The hinge leaf of a cable arm is a steel plate, 43 mm high and 1.9 mm thick, that 2.2 N m of cable weight twists along its length. It needs stiffening between its two hinges.

- Lengths run from the first pin; the second is at 56 mm. Heights run from the middle.
- The stiffener lies on the face toward the pins' axes. Knuckles reach 3.8 mm from each axis, and a spring's leg lies on the leaf from the second pin to about 45 mm. At the first pin the arm's link folds over the stiffener, to 24.1° from the leaf; the face of its sheet toward the stiffener lies 3.11 mm from the pin's axis.
- Three 2.5 mm rivets hold it, at (35, ±9) and (13.5, −5.5). Their heads are 4.4 mm across and need flat seats.
- It sits in 60 °C exhaust air.
- Yearly need: 200,000.

A second plate riveted to the leaf roughly doubles its torsional stiffness where the two overlap, so I make the overlap as large as the neighbours allow. The plate is 1.9 mm DC01, the leaf's full 43 mm high, and runs from 8.5 to 40 mm. That clears the first knuckles by 4.7 mm and stops about 5 mm before the spring's leg. The folded link sets the near edge: the plate's face is level with the pin's axis, so the edge stands 8.5 × sin 24.1° = 3.47 mm off, only 0.36 mm clear of the link's sheet. The plate must not grow that way.

A forked emboss, 0.9 mm high with walls at 45 degrees, stiffens the field between the rivets. Its stem runs between the pair at 35 mm, and its arms pass either side of the single one, so all three heads sit on flat steel.

The plate is blanked, embossed in one shallow draw, then trimmed and pierced, so that the 2.6 mm holes keep their places. It is tumbled and zinc plated.

The model, in OpenSCAD:

```openscad
/* Doubler. x is 0 at the first pin and negative toward the second, y is the height, and z points from the leaf toward the pins' axes. */

$fn = 96;

END_T = 1.9;
RIVET_HOLE = 2.6;
LEAF_H = 43;
DOUBLER_T = END_T;
DOUBLER_X = [-40, -8.5];
LEAF_RIVETS = [[-35, 9], [-35, -9], [-13.5, -5.5]];
FORK_X = -25;
FORK_STEM = [13.5, 8];
FORK_ARM = [[9, 13], 4];
FORK_H = 0.9;
CORNER_R = 1.5;
eps = 0.01;

// A raised form with walls at 45 degrees; its foot reaches eps below z.
module emboss(x, y, z, width, height) {
    run = norm([x - FORK_X, y]);
    translate([FORK_X, 0, z])
        rotate(atan2(y, x - FORK_X))
            hull()
                for (along = [0, run])
                    translate([along, 0, -eps])
                        cylinder(h = height + eps, r1 = width / 2 + eps, r2 = width / 2 - height);
}

// The doubler's emboss, a stem and two arms: its outside at z = DOUBLER_T and its hollow at z = 0.
module fork(z) {
    stem = FORK_STEM[0];
    stem_w = FORK_STEM[1];
    reach = FORK_ARM[0][0];
    spread = FORK_ARM[0][1];
    arm_w = FORK_ARM[1];
    grow = 2 * z * tan(22.5);

    emboss(FORK_X - stem + stem_w / 2, 0, z, stem_w + grow, FORK_H);
    for (side = [1, -1])
        emboss(FORK_X + reach, side * spread, z, arm_w + grow, FORK_H);
}

module plate() {
    linear_extrude(DOUBLER_T)
        offset(r = CORNER_R)
            offset(delta = -CORNER_R)
                translate([DOUBLER_X[0], -LEAF_H / 2])
                    square([DOUBLER_X[1] - DOUBLER_X[0], LEAF_H]);
}

module doubler() {
    difference() {
        union() {
            plate();
            fork(DOUBLER_T);
        }
        for (p = LEAF_RIVETS)
            translate([p[0], p[1], -eps])
                cylinder(h = DOUBLER_T + 2 * eps, d = RIVET_HOLE);
        fork(0);
    }
}

doubler();
```
